The deck of a tracked field robot overhangs each side of its hull, and a generator set of about 120 kg stands on the two overhangs on four rubber mounts; this part closes the corner under one overhang and stiffens it. Measured from the hull side's outer face and the deck's underside, the mounts stand 35 mm out, 123 and 348 mm behind the front wall, with M10 studs that project 6 mm below the deck; the front wall covers the corner's end to 82 mm out and 62 mm down, and a running rubber track begins 130 mm out. The bay is 587 mm long, mud and stones hit it all day, and 80 are needed a year.

An open overhang bends about the hull side; a closed box is far stiffer. Two sides of the box exist already, the deck and the hull, so the part only has to supply the other two, and an L does that with a single bend.

It is laser-cut from 3 mm S235 and bent to a 4 mm inside radius, then welded along both long edges. The lower leg reaches 82 mm out, level with the front wall's edge, and leaves 48 mm to the track. The upright leg makes the box 60 mm deep, which is 2 mm short of the wall's lower edge, so the wall covers its whole end. The mount studs have ample room inside.

At 575 mm long it butts on the front wall, passes under both mounts and stops 12 mm short of the bay's rear end. Left open, that end would be a mouth 79 mm wide and 57 mm high, and mud from the track would pack into the box and keep the steel wet. A 3 mm plate of that size, rounded to the bend, closes it. The right overhang takes the same part turned end for end, so there is a plate in both ends. They are welded to the L from the inside before it goes on the hull, which leaves the ends flush to butt on the wall; the rear plate's other two edges are then welded to the deck and the hull from behind.

The part in CadQuery (millimetres):

```python
"""Skirt, as it stands on the left. X points forward from its mid-length, Y left from the robot's middle, Z up from the ground:
the hull side's outer face is at Y = 200, the deck's underside at Z = 438, the front wall at X = 287.5."""

import cadquery as cq

SEAM_X = 748
HULL_HALF = 200
WALL_T = 4
DECK_Z = 448
DECK_T = 10
SKIRT_Y, SKIRT_Z, SKIRT_T = 282, 378, 3
BUMPER_X = 1452
BUMPER_TRAVEL = 115
RECESS_X = BUMPER_X - BUMPER_TRAVEL - WALL_T


def block(length, y, z, radius):
    """A block from the hull side out to y and from z up to the deck, its lower outer edge rounded."""
    return (
        cq.Workplane("XY", origin=(0, HULL_HALF, z))
        .box(length, y - HULL_HALF, DECK_Z - DECK_T - z, centered=(True, False, False))
        .edges(">Y and <Z")
        .fillet(radius)
    )


SKIRT_L = RECESS_X - SEAM_X - 10

# walls at both ends, since the right side takes the same part turned end for end
skirt = block(SKIRT_L, SKIRT_Y, SKIRT_Z, 4 + SKIRT_T).cut(
    block(SKIRT_L - 2 * SKIRT_T, SKIRT_Y - SKIRT_T, SKIRT_Z + SKIRT_T, 4)
)

result = skirt
```
